This part sits at the centre of a regulator's diaphragm. It pushes the valve open, and it vents the outlet when the pressure there is too high.

Heights are from the diaphragm's underside. The diaphragm is 1 mm thick with a 5.7 mm eye. On it lies a 1 mm steel plate with a 6.2 mm hole. The part must hold both together and seal the eye. Anything above the plate must fit inside a spring of 14 mm bore.

Below, a 4 mm brass valve stem ends in a 45° cone, its tip 2.7 mm down. At rest the part stands 1 mm above that cone; moving down, it must close on it and push. When it lifts off, air escapes upward through the part.

The housing's floor is 8.2 mm down and must stop the part after 3.5 mm of travel. With the air off it then carries 520 N from the spring. 5 to 60 °C, 100,000 a year.

A 1.5 mm hole runs right through as the vent. At its lower end it opens into a 45° cone that matches the stem's tip, so the stem closes the hole as it is pushed. A sleeve of about 4.6 mm bore keeps the 4 mm stem in line with it.

Acetal is injection-moulded to this shape, slides on brass and can be formed with heat. The 6 mm stud is moulded straight, put through diaphragm and plate, and heat-staked into a 9 mm head, which fits inside the spring. Round the stud a ridge 0.25 mm high bites into the rubber and seals the eye. A 20 mm disc supports the diaphragm from below.

The sleeve and six ribs end 4.7 mm below the diaphragm, so they land after 3.5 mm. Together they offer about 80 mm²: 520 / 80 = 6.5 MPa. The spring thus rests on the housing, not on the valve stem.

CAD program (CadQuery, mm):

```python
"""Relief seat. Origin under the diaphragm, which a narrow ridge seals. The stem's tip shuts its hole, and its sleeve
and ribs land on the body, which then carries the main spring while the air is off"""

import cadquery as cq

DECK_Z = 20
CHAMBER_Z = 11
RIM_H = 0.8
DIAPHRAGM_Z = DECK_Z - RIM_H
DIAPHRAGM_T = 1
PLATE_T = 1
STUD_D = 6
STROKE = 3.5
BACK_OFF = 1  # backed right off, the relief seat stands so far above the stem: the longest spring still leaves the valve shut
TIP_Z = 16.5

staked = True

r, grip, tip, foot = STUD_D / 2, DIAPHRAGM_T + PLATE_T, TIP_Z + BACK_OFF - DIAPHRAGM_Z, CHAMBER_Z + STROKE - DIAPHRAGM_Z
head = [(r, grip), (4.5, grip), (4.2, grip + 1.3), (0.75, grip + 1.3)] if staked else [(r, grip + 2.8), (0.75, grip + 2.8)]
profile = [(0.75, tip - 0.25), (2.3, tip - 1.8), (2.35, foot), (4.3, foot), (4.5, -2), (10, -2), (10, 0), (4.5, 0), (4.1, 0.25), (r, 0.25), *head]

part = cq.Workplane("XZ").polyline(profile).close().revolve(360, (0, 0, 0), (0, 1, 0))
ribs = (
    cq.Workplane("XY")
    .workplane(offset=-2)
    .polarArray(6.4, 30, 360, 6)
    .rect(5, 1.6)
    .extrude(foot + 2, taper=1)
)

result = part.union(ribs)
```
